Front half of the hollow block joining a toy robot's left foot to its ankle. Datum: floor below the foot's seam; x outboard, y forward, z up.

- Ankle drum: centre (−14.6, 0, 66.1), 28.8 mm wide, ending 13.65 mm below centre. Its axis tilts 2.4°, outboard end high.
- A 3 mm pin, parallel to that axis, 8 mm ahead of and 4 mm above the centre, needs support beside the drum, within 18.5 mm of centre. Load: 12 N downward.
- Gearbox below: top at z 34.85, x −9.5 to 9.4.
- Foot opening: x −33.2 to 11.7, y to 23.1, above z 20.5. Slots, carrying the robot's 10 N: z 35 to 36.7, x to 15.4, at y 5; and z 21.1 to 23.2, inboard of x −21, y to 25.4.
- The back half meets it at y 0, with screw seats at y −1.5, (x, z) = (−26, 40) and (4.5, 40).
- Two wires pass from drum to foot.
- Grey; 100,000 a year.

The weight goes into the foot's slots. One tongue enters the outboard slot at z 35 and another the front slot inboard, so the closed foot also holds the block without further screws. Over the gearbox the body ends at z 35, just above it; inboard it reaches down to z 21.

Two forks, 3.2 mm thick, rise on either side of the drum, square to its tilted axis. They leave 0.3 mm at each side of the drum and stay inside the 18.5 mm limit. Their 3.04 mm holes carry the pin with almost no play, at no more than about 6 N each.

The body is a shell with 1.8 mm walls, open to the seam and below, and an opening under the drum lets the wires through. Two 5.6 mm bosses reach past the seam to the back half's seats.

It is injection moulded in grey ABS and draws forward from the seam. Only the fork holes need side cores.

The part in CadQuery (millimetres):

```python
"""Ankle block front left, about the middle of the ankle drum and square to its pins; +x points inboard."""

import math
import cadquery as cq

WALL = 1.8
DRAFT = 0.7
LEAD = 0.3  # lead-in of posts, wells and eyes
PILOT_D, BOSS_D = 2.1, 5.6
SEAT = -1.5
HIP_X, HIP_Z, SPLAY = 31.3, 212.5, 2.4
ANKLE = -146.5
FOOT_X = 52
PIVOT_Y, LINK_PIN_D, LINK_OFFSET = -8, 3, (16, 4)  # hip and ankle pins lie behind the leg's middle and the link before it
LINK_AT = (PIVOT_Y + LINK_OFFSET[0], LINK_OFFSET[1])
PIN_SITS = 0.04
ANKLE_DECK = -13.7
ANKLE_FORK = (14.7, 18.2)
ANKLE_BLOCK = [(-31, 46.5), (8, 45.5), (11.5, 35), (-11, 35), (-20.5, 21), (-33, 21)]
ANKLE_Y, ANKLE_SCREWS = 22, [(-26, 40), (4.5, 40)]
TONGUE_X, TONGUE_T = 15, 1.7  # holds the ankle block's outer end

ANKLE_IN_FOOT = (
    cq.Location((FOOT_X - HIP_X, 0, HIP_Z))
    * cq.Location((0, 0, 0), (0, 1, 0), SPLAY)
    * cq.Location((0, 0, ANKLE))
)
FOOT_IN_ANKLE = ANKLE_IN_FOOT.inverse

# Sketch planes facing +y, with x pointing outboard and y up
DRUM = cq.Plane(cq.Vector(0, 0, 0), cq.Vector(-1, 0, 0), cq.Vector(0, 1, 0))
FOOT = cq.Plane(FOOT_IN_ANKLE * DRUM.location)
TOP_CORNERS = ">Y or >>Y[-2]"


def rect(u0, u1, v0, v1):
    return [(u0, v0), (u1, v0), (u1, v1), (u0, v1)]


def on_line(a, b, v):
    """The point at height v on the line through a and b."""
    return a[0] + (b[0] - a[0]) * (v - a[1]) / (b[1] - a[1]), v


def block_sides(v, inset=0):
    """The ankle block's top and sides, carried down to height v and moved inward by inset."""
    corners = [
        *ANKLE_BLOCK[:2],
        on_line(ANKLE_BLOCK[1], ANKLE_BLOCK[2], v),
        on_line(ANKLE_BLOCK[5], ANKLE_BLOCK[0], v),
    ]
    given = [cq.Vector(u, w, 0) for u, w in corners]
    ways = [(given[(k + 1) % 4] - given[k]).normalized() for k in range(4)]
    inward = [cq.Vector(w.y, -w.x, 0) for w in ways]
    points = [
        given[k] + (inward[k - 1] + inward[k]) * (inset / (1 + inward[k - 1].dot(inward[k])))
        for k in range(4)
    ]
    return [(p.x, p.y) for p in points]


def slab(plane, corners, h0, h1, draft=DRAFT, radius=0, rounded=">Y"):
    """An outline extruded from h0 to h1, narrowing by the draft."""
    outline = cq.Wire.makePolygon([cq.Vector(u, v, 0) for u, v in corners], close=True)
    sketch = cq.Sketch().face(outline)
    if radius:
        sketch = sketch.vertices(rounded).fillet(radius)
    return cq.Workplane(plane).workplane(offset=h0).placeSketch(sketch).extrude(h1 - h0, taper=draft)


def at_screws(profile):
    """A revolved profile of (radius, height) corners at each screw."""
    solid = cq.Workplane("XZ").polyline(profile).close().revolve(360, (0, 0, 0), (0, 1, 0)).val()
    return cq.Workplane(FOOT).pushPoints(ANKLE_SCREWS).eachpoint(lambda at: solid.moved(at), True)


def bridge(u0, u1, v, wide):
    """Fills the slit between a post and the wall."""
    grown = ANKLE_Y * math.tan(math.radians(0.55))
    corners = rect(u0 - grown, u1 + grown, v - wide / 2 - grown, v + wide / 2 + grown)
    return slab(FOOT, corners, ANKLE_Y, 0, 0.55)


inner, outer = ANKLE_FORK
x, z = ANKLE_BLOCK[2]

# block, its toe reaching up into the main part
toe = [
    ANKLE_BLOCK[5],
    on_line(ANKLE_BLOCK[5], ANKLE_BLOCK[0], z + 5),
    on_line(ANKLE_BLOCK[4], ANKLE_BLOCK[3], z + 5),
    ANKLE_BLOCK[4],
]
block = slab(FOOT, block_sides(z), 0, ANKLE_Y, radius=1, rounded=TOP_CORNERS)
block = block.union(slab(FOOT, toe, 0, ANKLE_Y))

# plinth and forks
block = block.union(slab(DRUM, rect(-outer, outer, -22, ANKLE_DECK), 0, 16))
profile = slab(
    "YZ", [(11, 12), (15.5, ANKLE_DECK - 1), (-15.5, ANKLE_DECK - 1), (-11, 12)], -25, 25, 0, radius=9
)
for way in (-1, 1):
    fork = slab(DRUM, rect(way * inner, way * (outer - 0.3), ANKLE_DECK - 1, 13), 0, 16)
    block = block.union(fork.intersect(profile))

# arched relief
middle = (ANKLE_SCREWS[0][0] + ANKLE_SCREWS[1][0]) / 2
arch = [(middle - 13, 35.3), (middle + 13, 35.3), (middle, 49)]
block = block.union(slab(FOOT, arch, ANKLE_Y - 1, ANKLE_Y + 0.5, radius=15))

# tongues
block = block.union(slab(FOOT, rect(-30, -21.5, 21.3, 23.1), ANKLE_Y - 1, ANKLE_Y + 3))
block = block.union(slab(FOOT, rect(x - 1.5, TONGUE_X, z, z + TONGUE_T), 0, 15, 0.5))

# room inside
block = block.cut(
    slab(FOOT, block_sides(10, WALL), -1, ANKLE_Y - WALL, radius=0.4, rounded=TOP_CORNERS)
)
block = block.cut(
    slab(DRUM, rect(-outer + WALL, outer - WALL, -26 + WALL, ANKLE_DECK - WALL), -1, 16 - WALL)
)

# For the wires.
block = block.cut(slab(DRUM, rect(-8, 8, -17, -12), -1, 8))

# screw bosses, bridged to the walls
inside = slab(FOOT, block_sides(10, 0.6), 0, ANKLE_Y - 0.6)
(left_u, left_v), (right_u, right_v) = ANKLE_SCREWS
block = block.union(bridge(left_u - 9, left_u, left_v, 4.8).intersect(inside))
block = block.union(bridge(right_u, right_u + 9, right_v, 4.8).intersect(inside))

root = ANKLE_Y - 0.6
wide = BOSS_D / 2 + (root - SEAT) * math.tan(math.radians(0.55))
block = block.union(
    at_screws([(0, SEAT), (BOSS_D / 2 - LEAD, SEAT), (BOSS_D / 2, SEAT + LEAD), (wide, root), (0, root)])
)

# cored pilot holes with a lead-in
end = 17
tip = PILOT_D / 2 - (end - SEAT) * math.tan(math.radians(0.55))
block = block.cut(
    at_screws(
        [
            (0, SEAT - 0.1),
            (PILOT_D / 2 + 0.4, SEAT - 0.1),
            (PILOT_D / 2, SEAT + 0.3),
            (tip, end),
            (0, end),
        ]
    )
)

# The link's pin passes the forks, with a lead-in at their outer faces.
r, face, past = (LINK_PIN_D + PIN_SITS) / 2, outer - 0.4, 0.05
eyes = (
    cq.Workplane("XY", origin=(0, *LINK_AT))
    .polyline(
        [
            (-60, 0),
            (-60, r + LEAD + past),
            (-face - past, r + LEAD + past),
            (-face + LEAD, r),
            (face - LEAD, r),
            (face + past, r + LEAD + past),
            (60, r + LEAD + past),
            (60, 0),
        ]
    )
    .close()
    .revolve(360, (0, 0, 0), (1, 0, 0))
)

result = block.cut(eyes)
```
